A vacuum slit valve has a gate carried on two shafts. We need the small piece that holds the gate on each shaft and lets go when the seal is changed.

Datum: the shaft's axis, at its shoulder.
- Shaft: 10 mm end with a flat 4.3 mm above the axis. The flat runs 15 mm forward from the shoulder, then ramps up at 30°.
- Gate: seat floor 3.5 mm above the axis, ending at a wall 15.2 mm in front of the shoulder. It reaches at least 20 mm toward the valve's middle and 9 mm the other way. An M5 thread stands 10 mm from the axis toward the middle, 7.5 mm in front of the shoulder.
- Ceiling: 15 mm above the axis, screw head included.

One turn of the screw, 0.8 mm, must free the gate to slide off forward. The seal's push bears on the shoulder. The clamp only drags the gate open; allow 50 N for that. It works in vacuum to 1e-9 mbar and bakes at 120 °C. 600 a year.

The clamp must grip firmly, yet let go after one turn. I make it a bridge. A heel 0.8 mm high stands on the gate, the other end lies on the shaft's flat, and the screw pulls between them. It touches nowhere else, so the shaft gets about 6.5 / 16.5 = 39% of the screw's force.

It is 14.8 mm wide, which leaves 0.1 mm at each end of the flat. Should the grip slip, the ramp drags it, and the gate, when the valve opens. Raised by 0.8 mm, its underside is 5.1 mm above the axis and passes over the 10 mm shaft end.

At 2 N·m an M5 screw pulls about 2,000 N. Beside the 5.5 mm hole that gives 790 N x 10 mm / 31 mm³ = 250 MPa, too much for soft stainless steel, so I use 17-4PH, milled from flat bar. A thickness of 4.5 mm puts the slackened screw's head at 14.6 mm, just under the ceiling.

The part in build123d (millimetres):

```python
"""Gate clamp. The origin is on the screw's axis, level with the shaft's flat; y points toward the shaft, z up."""

from build123d import *

CLAMP_W, CLAMP_T, CLAMP_Y, HEEL_L, HEEL_H = 15, 4.5, (-9, 15), 5, 0.8


def rect(x0, x1, y0, y1, r=0):
    """Corners (x, y, radius) of a rectangle, anticlockwise."""
    (x0, x1), (y0, y1) = sorted((x0, x1)), sorted((y0, y1))
    return [(x0, y0, r), (x1, y0, r), (x1, y1, r), (x0, y1, r)]


CLAMP = rect(0.1 - CLAMP_W / 2, CLAMP_W / 2 - 0.1, *CLAMP_Y, 1)


def outline(corners):
    with BuildSketch() as sketch:
        Polygon(*[c[:2] for c in corners], align=None)
        for x, y, r in corners:
            if r:
                fillet(sketch.vertices().sort_by_distance((x, y, 0))[0], r)
    return sketch.sketch


def layer(corners, z0, z1, mode=Mode.ADD):
    """Extrudes an outline from z0 to z1 in the part being built."""
    extrude(Pos(0, 0, z0) * outline(corners), z1 - z0, dir=(0, 0, 1), mode=mode)


def pocket(corners, z0, z1):
    layer(corners, z0, z1, Mode.SUBTRACT)


with BuildPart() as clamp:
    layer(CLAMP, -HEEL_H, CLAMP_T)
    pocket(rect(-CLAMP_W / 2, CLAMP_W / 2, CLAMP_Y[0] + HEEL_L, CLAMP_Y[1]), -HEEL_H, 0)  # it bears on heel and shaft only
    Hole(5.5 / 2)

result = clamp.part
```
